Hanging from an eccentric in a lathe tailstock, this bolt pulls a clamp plate up against the underside of the bed with 5.3 kN, while the eccentric also pushes it sideways with up to 4.3 kN. The eccentric is 7.4 mm across and 18 mm wide, with 1.2 mm of throw, on a 9.95 mm shaft that must pass through the bolt at assembly. Measured from the shaft's axis, the housing's 16 mm vertical hole runs from 14 mm above to 41 mm below, where the bed begins; the bed's slot is 15.875 mm wide and its underside at 51 mm, and a leadscrew passes at 81 mm. The plate is 8 mm thick with an 8.1 mm hole, followed by a 1.6 mm washer and an M8 self-locking nut, 9.2 mm high; 500 a year, in swarf and coolant.

The shaft's 9.95 mm journal has to pass, so the eye is 11 mm. Round it, the bolt is 15.9 mm thick, which fits the housing's hole with 0.1 mm of play, so that the hole's wall takes the side push. The two sides of the eye leave 39 mm², or about 140 MPa on average under 5.3 kN, and 6.5 mm of metal stands over it.

The thick part ends 38 mm below the eye's axis, still inside the housing. From there an 8 mm shank goes down through the slot. Its last 18 mm are threaded M8, which carries 145 MPa, and the plain part reaches into the plate's hole to locate it. The bolt ends 72 mm below the eye's axis, and at its lowest stays about 7 mm above the leadscrew.

It is turned and threaded from 42CrMo4; the eye is drilled and reamed in a jig, and the bolt is blackened.

The part in OpenSCAD (millimetres):

```openscad
// Draw bolt. The origin is on the eye's axis, which hangs 0.7 to 2.2 mm below the shaft's; z runs up.

$fn = 96;

CHAMFER = 0.8;
BOLT_HOLE = 16;
EYE_D = BOLT_HOLE - 0.1;
EYE_BORE = 11;
EYE_TOP = 12;
EYE_L = 50;
BOLT_D = 8;
BOLT_L = 72;

module bolt() {
    rotate_extrude()
        polygon([
            [0, -BOLT_L],
            [BOLT_D / 2 - CHAMFER, -BOLT_L],
            [BOLT_D / 2, -BOLT_L + CHAMFER],
            [BOLT_D / 2, EYE_TOP - EYE_L],
            [EYE_D / 2, EYE_TOP - EYE_L],
            [EYE_D / 2, EYE_TOP - CHAMFER],
            [EYE_D / 2 - CHAMFER, EYE_TOP],
            [0, EYE_TOP]
        ]);
}

module bore() {
    rotate([90, 0, 0])
        cylinder(d = EYE_BORE, h = 2 * EYE_D, center = true);
}

difference() {
    bolt();
    bore();
}
```
